- Guides the two racks of a parallel gripper and ends their travel.
- Datum: centre of the motor plate's front face (55 × 29 mm); x along the jaws' travel.
- Racks: steel, 8 wide, 10 high, 31 long, centred on y = ±8.5. Between them turns a pinion 11 mm across, up to z = 9.
- A jaw's tang, 8 × 5 mm with round ends, enters each rack from the front at y = 9 and moves from x = 22 to 5.6; the other is turned by 180°.
- The jaws slide across at z = 16.1.
- Dowels: 3 mm, 4 mm proud, at x = ±15. Two M3 × 25 screws at x = ±23.5 enter threads 9.5 mm deep, which start at z = −4.
- A pad is pushed along x with 140 N at z = 34.
- 500 a year.

The pad's push tilts its rack: 140 N at 29 mm above the rack's middle is 4.1 N m, or about 135 N up and down near the rack's ends, 30 mm apart. So each rack runs in a channel with only 0.1 mm of play, 8.1 wide and 10.1 high, under a 5.9 mm roof. Steel would soon score bare aluminium; the head is hard anodised, and the channels are greased.

They run straight through, which makes them easy to mill but leaves their ends open to dust. Slots in the roof, 5.3 mm wide and 24.4 long, let the tangs through. Their ends stop the jaws after 16.4 mm, so no separate stops are needed.

The two dowels set the channels true to the pinion. The screw heads sink 3.5 mm, so the jaws pass over them, and 8.5 mm of thread still holds.

The part in OpenSCAD (millimetres):

```openscad
// Guide head. Two hard anodised, greased channels guide the racks; the jaws' tangs reach them through slots, whose ends are the stops.

$fn = 96;

eps = 0.01;
CLEAR_M3 = 3.4;
HEAD_M3 = 5.5;
CLOSE_PLAY = 0.04;
PAR_L = 55;
PAR_W = 29;
PAR_CORNER = 2;
PAR_HEAD_H = 16;
JAW_X = 22;
JAW_T = 10;
PAD_T = 1;
PAR_TIE_X = 23.5;
PAR_HEAD_SINK = 3.5;
PAR_DOWEL_D = 3;
PAR_DOWEL_SEAT = 5;
PAR_HEAD_DOWEL_X = 15;
RACK_MODULE = 0.5;
PINION_TEETH = 20;
RACK_H = 10;
RACK_BACK = 12.5;
RACK_SCREW_Y = 9;
TANG_L = 8;
TANG_W = 5;
TANG_PLAY = 0.3;
PINION_R = RACK_MODULE * PINION_TEETH / 2;
PAD_SQUEEZE = 0.4;  // past where the pads meet, so that the drive takes up its backlash and stalls at its set current
JAW_TRAVEL = JAW_X - JAW_T / 2 - PAD_T + PAD_SQUEEZE;

RACK_TIP = PINION_R - RACK_MODULE;
CHANNEL_W = RACK_BACK - RACK_TIP + 0.1;
CHANNEL_Y = (RACK_BACK + RACK_TIP) / 2;
CHANNEL_H = RACK_H + 0.1;
PINION_ROOM_D = 2 * (PINION_R + RACK_MODULE) + 1;

module disc(d, z0, z1) {
    translate([0, 0, z0])
        cylinder(d = d, h = z1 - z0);
}

module par_outline() {
    hull() {
        square([PAR_L - 2 * PAR_CORNER, PAR_W], center = true);
        square([PAR_L, PAR_W - 2 * PAR_CORNER], center = true);
    }
}

module slot(length, width) {
    hull()
        for (side = [1, -1])
            translate([side * (length - width) / 2, 0])
                circle(d = width);
}

module head() {
    difference() {
        linear_extrude(PAR_HEAD_H)
            par_outline();
        disc(PINION_ROOM_D, -eps, CHANNEL_H);
        for (side = [1, -1]) {
            translate([side * PAR_HEAD_DOWEL_X, 0, 0])
                disc(PAR_DOWEL_D + CLOSE_PLAY / 2, -eps, PAR_DOWEL_SEAT);
            translate([-PAR_L / 2 - eps, side * CHANNEL_Y - CHANNEL_W / 2, -eps])
                cube([PAR_L + 2 * eps, CHANNEL_W, CHANNEL_H + eps]);
            translate([side * (JAW_X - JAW_TRAVEL / 2), side * RACK_SCREW_Y, -eps])
                linear_extrude(PAR_HEAD_H + 2 * eps)
                    slot(JAW_TRAVEL + TANG_L, TANG_W + TANG_PLAY);
            translate([side * PAR_TIE_X, 0, 0]) {
                disc(CLEAR_M3, -eps, PAR_HEAD_H + eps);
                disc(HEAD_M3 + 0.5, PAR_HEAD_H - PAR_HEAD_SINK, PAR_HEAD_H + eps);
            }
        }
    }
}

head();
```
